In a robot's suction head, this is the fixed plate from which a sprung tier of cups hangs. Coordinates are from the tool axis, seen from above, in mm.

- Flange above, with a 1 mm sheet cover between: four M6 on Ø63 at 45°, 6 mm dowel at (0, 31.5), and a pressed centring ring of Ø39.05.
- Two guide pillars at (−17, −62) and (17, 62): press seat Ø10 × 8, heads Ø13 × 3 that mustn't stand proud. They must be square to the plate.
- Four springs, Ø16, push on its underside at (±17, ±62), 30 N each.
- Two fittings hang through the cover at (−56, −64) and (−36, −84), with 21 mm nuts against the sheet.
- M5 clip screw at (25, −89).
- Room inside the cover: 156 × 214, corners cut.
- Tier and board, about 5 kg with their centre some 120 mm below this plate, accelerate sideways at 12 m/s².
- 150 yearly.

The pillars decide the thickness. Their heads sink in by 3 mm and their seats need 8, so 11 mm is the least; the plate is 12. Both seats are reamed in the same clamping as the centre bore and dowel hole, which keeps the float in line with the tool. The sideways load is only 5 × 12 = 60 N, but it acts some 125 mm below the middle of the seats, so each of the two takes 60 × 125 / 2 = 3,750 N mm. That presses on the seat's ends with 6 × 3,750 / (10 × 8²) = 35 MPa, which 6061-T6 with its yield of 240 MPa carries well.

Aluminium plate, milled, holds these fits and stays light at the end of a long arm. The outline is 146 × 204 mm with 28 mm corners, clear of the cover's bends.

The fittings' nuts must clamp the thin sheet, so a slot 28 mm wide frees both. Seven round windows of Ø36 take out weight where nothing is fastened, with 8 mm left between neighbours. The middle strip, with its springs and pillars, has no windows.

The holes and windows are cut in a vise. The plate is then screwed down through them and milled round.

The part in build123d (millimetres):

```python
"""Head plate."""

import math
from collections import namedtuple
from build123d import *

UP = (0, 0, 1)
FAR = (0, 1, 0)
FRONT = (1, 0, 0)
PITCH = {3: 0.5, 4: 0.7, 5: 0.8, 6: 1, 8: 1.25, 10: 1.5, 12: 1.75}
CLEAR = {3: 3.4, 4: 4.5, 5: 5.5, 6: 6.6, 8: 9, 10: 11, 12: 13.5}
POINT = 0.3  # a 118 degree drill's point, in diameters
GAUGE = 4  # under a blind reamed hole wider than this the drill goes 1 mm deeper than the reamer, under others 0.5
Clip = namedtuple("Clip", "bore wall wide legs screw reach end")  # a rubber-lined P-clip
COIL_CLIP = Clip(10, 2.3, 12, 1.6, 5, 13, 19)
COIL_END = (25, -76)
COIL_SPACER = (5.3, 10, 8)
HEAD_PLATE = (146, 204, 28, 12)
HEAD_WINDOW, HEAD_WINDOW_X, HEAD_WINDOW_YS = 36, 49, (-66, -22, 22, 66)  # they lighten the head plate
TOWER_AT = (17, 62)
PILLAR_SEAT = (10, 8)
PILLAR_HEAD = (13, 3)
FLANGE_CIRCLE = 63
FLANGE_PILOT = 40
HEAD_AIR, HEAD_SIGNAL, FITTING_SLOT = (-56, -64), (-36, -84), 28  # the head's two fittings, and the slot for their nuts


def polar(r, angle):
    return r * math.cos(math.radians(angle)), r * math.sin(math.radians(angle))


def facing(at, way, turn=0):
    """A place whose z points along way."""
    square = FRONT if abs(way[0]) < 1e-6 else FAR if abs(way[1]) < 1e-6 else UP
    return Location(Plane(at, square, way)) * Rot(0, 0, turn)


def ring(place, r, angles, z=0):
    """Points on a bolt circle round a place's z axis."""
    return [tuple((place * Pos(*polar(r, a), z)).position) for a in angles]


def corners(w, h):
    return [(sx * w / 2, sy * h / 2) for sx in (-1, 1) for sy in (-1, 1)]


def bend_points(before, at, after, r):
    """Start, middle and end of the arc of radius r that rounds a corner."""
    a, b = (before - at).normalized(), (after - at).normalized()
    half = math.radians(a.get_angle(b)) / 2
    return at + a * (r / math.tan(half)), at + (a + b).normalized() * (r / math.sin(half) - r), at + b * (r / math.tan(half))


def outline(*points):
    """A face through corners (u, v), or (u, v, radius) where they are rounded."""
    at = [Vector(p[0], p[1]) for p in points]
    bends = [bend_points(at[k - 1], at[k], at[(k + 1) % len(at)], p[2]) if len(p) > 2 and p[2] else (at[k],) for k, p in enumerate(points)]
    edges = []
    for bend, following in zip(bends, bends[1:] + bends[:1]):
        if len(bend) == 3:
            edges.append(Edge.make_three_point_arc(*bend))
        if (following[0] - bend[-1]).length > 1e-6:
            edges.append(Edge.make_line(bend[-1], following[0]))
    face = Face(Wire(edges))
    return face if face.normal_at().Z > 0 else -face


def octagon(w, h, corner):
    return [(w / 2, h / 2 - corner), (w / 2 - corner, h / 2), (corner - w / 2, h / 2), (-w / 2, h / 2 - corner),
            (-w / 2, corner - h / 2), (corner - w / 2, -h / 2), (w / 2 - corner, -h / 2), (w / 2, corner - h / 2)]


def upright(shape, z0, z1, mode=Mode.ADD):
    """Extrudes a plan outline (x, y) from z0 to z1."""
    extrude(Plane.XY.offset(z0) * shape, z1 - z0, dir=UP, mode=mode)


def disc(r, u=0, v=0):
    return Pos(u, v) * Face(Wire.make_circle(r))


def slot(length, width, u=0, v=0, angle=0):
    r = width / 2
    return Pos(u, v) * Rot(0, 0, angle) * outline((-length / 2, -r, r), (length / 2, -r, r), (length / 2, r, r), (-length / 2, r, r))


Holes = namedtuple("Holes", "name kind way spots d depth through lead pitch", defaults=[0])  # way: out of the face that they enter


def drilled(name, way, spots, d, depth, through=True):
    return Holes(name, "drill", way, spots, d, depth, through, 0)


def tapped(name, way, spots, m, depth, through=False, pitch=None):
    return Holes(name, "tap", way, spots, m, depth, through, 0, pitch or PITCH[m])


def reamed(name, way, spots, d, depth, through=False):
    return Holes(name, "ream", way, spots, d, depth, through, 0.5)


def sunk(name, way, spots, d, depth):
    return Holes(name, "sink", way, spots, d, depth, False, 0)


def bored(name, way, spot, d, depth, lead=0.8, through=False):
    return Holes(name, "bore", way, [spot], d, depth, through, lead)


def pilot_hole(holes):
    """Diameter and full depth of the drilled hole under a thread or a reamer."""
    if holes.kind == "tap":
        return round(holes.d - holes.pitch + 0.001, 1), holes.depth + (0 if holes.through else 3 * holes.pitch)
    return round(holes.d - 0.2, 1) if holes.d <= 13 else holes.d - 0.5, holes.depth + (0 if holes.through else 1 if holes.d > GAUGE else 0.5)


def cut_holes(groups):
    for holes in groups:
        r, deep, lead = holes.d / 2, holes.depth, holes.lead
        profile = [(0, 0), *([(r + lead, 0), (r, -lead)] if lead else [(r, 0)]), (r, -deep)]
        if holes.kind == "cone":
            profile = [(0, 0), (r, 0), (0, -deep)]
        elif holes.through or holes.kind in ("sink", "bore"):
            profile += [(0, -deep)]
        elif holes.kind == "drill":
            profile += [(0, -deep - POINT * holes.d)]
        else:
            d, full = pilot_hole(holes)
            profile += [(d / 2, -deep), (d / 2, -full), (0, -full - POINT * d)]
        tool = Solid.revolve(Plane.XZ * outline(*profile), 360, Axis.Z)
        with Locations(*[facing(spot, holes.way) for spot in holes.spots]):
            add(tool, mode=Mode.SUBTRACT)


def flat_sheet(shape, t, *cuts):
    with BuildPart() as sheet:
        upright(shape, 0, t)
        for cut in cuts:
            upright(cut, 0, t, Mode.SUBTRACT)
    return sheet.part


def holes_at(spots, d):
    return [disc(d / 2, u, v) for u, v in spots]


TOOL_BOLTS, TOOL_DOWEL = [polar(FLANGE_CIRCLE / 2, a) for a in range(45, 360, 90)], polar(FLANGE_CIRCLE / 2, 90)
TOWERS = corners(2 * TOWER_AT[0], 2 * TOWER_AT[1])
PILLARS = TOWERS[::3]
HEAD_WINDOWS = [(k * HEAD_WINDOW_X, y) for k in (-1, 1) for y in HEAD_WINDOW_YS][1:]
HEAD_CLIP_FACE = facing((*COIL_END, COIL_SPACER[2]), UP, -90)
HEAD_CLIP_SCREW = ring(HEAD_CLIP_FACE, COIL_CLIP.reach, [0])[0][:2]
HEAD_PLATE_HOLES = [
    bored("centring ring", UP, (0, 0, HEAD_PLATE[3]), FLANGE_PILOT - 1, HEAD_PLATE[3], 0.5, True),
    drilled("tool screws", UP, [(x, y, HEAD_PLATE[3]) for x, y in TOOL_BOLTS], CLEAR[6], HEAD_PLATE[3]),
    reamed("dowel", UP, [(*TOOL_DOWEL, HEAD_PLATE[3])], 6.03, HEAD_PLATE[3], True),
    sunk("pillars' heads", UP, [(x, y, HEAD_PLATE[3]) for x, y in PILLARS], PILLAR_HEAD[0] + 5, PILLAR_HEAD[1]),
    reamed("pillars", UP, [(x, y, HEAD_PLATE[3] - PILLAR_HEAD[1]) for x, y in PILLARS], PILLAR_SEAT[0], HEAD_PLATE[3] - PILLAR_HEAD[1], True),
    tapped("the coil's clip", UP, [(*HEAD_CLIP_SCREW, HEAD_PLATE[3])], COIL_CLIP.screw, HEAD_PLATE[3], True),
]


def eight_sided(size):
    return outline(*[(u, v, 3) for u, v in octagon(*size[:3])])


def fitting_slot():
    a, b = Vector(HEAD_AIR), Vector(HEAD_SIGNAL)
    return slot((b - a).length + FITTING_SLOT, FITTING_SLOT, *tuple((a + b) / 2)[:2], math.degrees(math.atan2(b.Y - a.Y, b.X - a.X)))


with BuildPart() as head:
    add(flat_sheet(eight_sided(HEAD_PLATE), HEAD_PLATE[3], fitting_slot(), *holes_at(HEAD_WINDOWS, HEAD_WINDOW)))
    cut_holes(HEAD_PLATE_HOLES)

result = head.part
```
